Join three things on one axis: a metal shaft, a steel star wheel and the first cam of a switch. The shaft can be touched and the cams' screw is near live parts, so insulate one from the other.

Depths run rearward from the housing's mouth; angles run anticlockwise from the right, seen from the front. A steel plate with an 11.3 mm hole lies from -1 to 0. The shaft's tail, 6 mm square with its lower left corner cut by 1.5 mm, ends at 6.2. The wheel is 4 mm thick, centred at 4.45, with an 8.6 mm square bore, its corners rounded to 1.5 mm, and notch roots at a radius of 6.9 mm. The housing has a thrust face at 8.9 and, behind it, a 12.3 mm bearing narrowing by 0.5°.

The cam's front face is at 21.6. Its socket is 7 mm deep, narrows by 1° and has a 6.3 mm round centre and two wings, 70° wide, 5.75 mm in radius, centred at 67.5° and 247.5°. A 3.5 mm thread-forming screw from behind ends at 13.3.

Torque is 2.5 N m between shaft and wheel. 100,000 a year.

Moulding the hub through the steel wheel joins the two without a fastener and fills the square bore, which passes the torque. Polyamide insulates and runs well in the greased bearings.

Shoulders of 13.6 mm grip the wheel on both sides and stay inside its 6.9 mm notch roots. They run from depth 0.2 to 8.7, so the hub has 0.2 mm of play to plate and housing. The front journal is 11 mm. The rear one tapers from 12 to 11.6 mm, 0.9° a side against the bearing's 0.5°, so its play grows a little toward the rear.

The shaft's keyed socket is 6.1 mm square and ends at depth 6.7. The screw's pilot hole, 3 mm in diameter at its mouth, stops at 8.9. A solid web of 2.2 mm remains between them, and shaft and screw tip are 7.1 mm apart.

Two wings on a round spigot, 3.5 mm long, plug into the cam. Slots between the wings core the thick rear end, to limit sinking.

The model, in CadQuery:

```python
"""Wheel hub. Moulded through the star wheel; it insulates the shaft from the cams and their screw.

Z = 0 at the housing's mouth and Z runs forward, so depths are negative Z. Y is up.
"""

from math import cos, radians, sin
import cadquery as cq

DRAFT = 0.5
WALL = 1.2
PLAY = 0.2
RUN = 0.3
INDEX, DECKS = 45, 3  # degrees between positions; one deck closes at each
SOCKET = 6.1
KEY_CORNER = 1.5
NECK_L = 15
SHAFT_TAIL = 7.5
STOP_T = 1
HOUSING_L = 16
HOUSING_DRAFT = 0.7
WHEEL_W = 4
WHEEL_BORE = 8.6
WHEEL_HUB, HUB_FRONT, HUB_REAR = 13.6, 11, 12  # the hub and its two journals
SLIDER_W = 8.6
DETENT_DEPTH = SLIDER_W + RUN
PITCH = 10
FIRST_DECK = 17.5
STEP = PITCH / 2
CELL = PITCH - WALL
SEAMS = [NECK_L + HOUSING_L + FIRST_DECK + k * PITCH for k in range(DECKS)]
DOG_R, DOG_HUB, DOG_L, DOG_ARC, DOG_AT = 5.7, 6.2, 3.5, 70, 90 - INDEX / 2
CAM_Z = (CELL + STEP) / 2
CAM_YS = [seam - CAM_Z for seam in SEAMS]
CENTRE_D = 3.5


def polar(radius, angle):
    return radius * cos(radians(angle)), radius * sin(radians(angle))


def keyed_square(plane, size):
    """The drive's section, with its lower left corner cut."""
    h = size / 2
    return plane.polyline([(KEY_CORNER - h, -h), (h, -h), (h, h), (-h, h), (-h, KEY_CORNER - h)]).close()


def dogs():
    """The coupling's section: two opposite wings on a round spigot."""
    section = cq.Sketch()
    spigot = DOG_HUB / 2
    for at in (DOG_AT, DOG_AT + 180):
        start, end = at - DOG_ARC / 2, at + DOG_ARC / 2
        section = (
            section.segment(polar(spigot, start), polar(DOG_R, start))
            .arc(polar(DOG_R, start), polar(DOG_R, at), polar(DOG_R, end))
            .segment(polar(DOG_R, end), polar(spigot, end))
            .arc(polar(spigot, end), polar(spigot, at + 90), polar(spigot, start + 180))
        )
    return section.assemble().vertices().fillet(0.3).reset()


shoulder, thrust = NECK_L - CAM_YS[0] + PITCH / 2, PLAY - DETENT_DEPTH
hub = (
    cq.Workplane("XZ")
    .polyline([
        (0, STOP_T), (HUB_FRONT / 2, STOP_T), (HUB_FRONT / 2, -PLAY), (WHEEL_HUB / 2 - 0.1, -PLAY), (WHEEL_HUB / 2, -DETENT_DEPTH / 2),
        (WHEEL_HUB / 2 - 0.1, thrust), (HUB_REAR / 2, thrust), (HUB_REAR / 2 - PLAY, shoulder), (0, shoulder),
    ])
    .close()
    .revolve(360, (0, 0), (0, 1))
)

# the star wheel's web leaves only its rounded square bore
wheel_plane = cq.Workplane("XY", origin=(0, 0, -DETENT_DEPTH / 2))
bore = wheel_plane.box(WHEEL_BORE, WHEEL_BORE, WHEEL_W).edges("|Z").fillet(1.5)
hub = hub.cut(wheel_plane.cylinder(WHEEL_W, WHEEL_HUB).cut(bore))

hub = hub.union(
    cq.Workplane("XY", origin=(0, 0, shoulder)).placeSketch(dogs()).extrude(-DOG_L, taper=2 * DRAFT)
)

hub = hub.cut(
    keyed_square(cq.Workplane("XY", origin=(0, 0, STOP_T)), SOCKET).extrude(-SHAFT_TAIL - PLAY)
)

# coring between the dogs
hub = hub.cut(
    cq.Workplane("XY", origin=(0, 0, shoulder))
    .polarArray(DOG_HUB / 2 + 0.9, DOG_AT + 90, 360, 2)
    .slot2D(3.5, 1.6, 90)
    .extrude(PITCH, taper=2 * DRAFT)
)

# pilot for the centre screw
hub = hub.cut(
    cq.Workplane("XY", origin=(0, 0, shoulder - DOG_L))
    .circle(0.43 * CENTRE_D)
    .extrude(DOG_L - shoulder - DETENT_DEPTH, taper=HOUSING_DRAFT)
)

result = hub
```
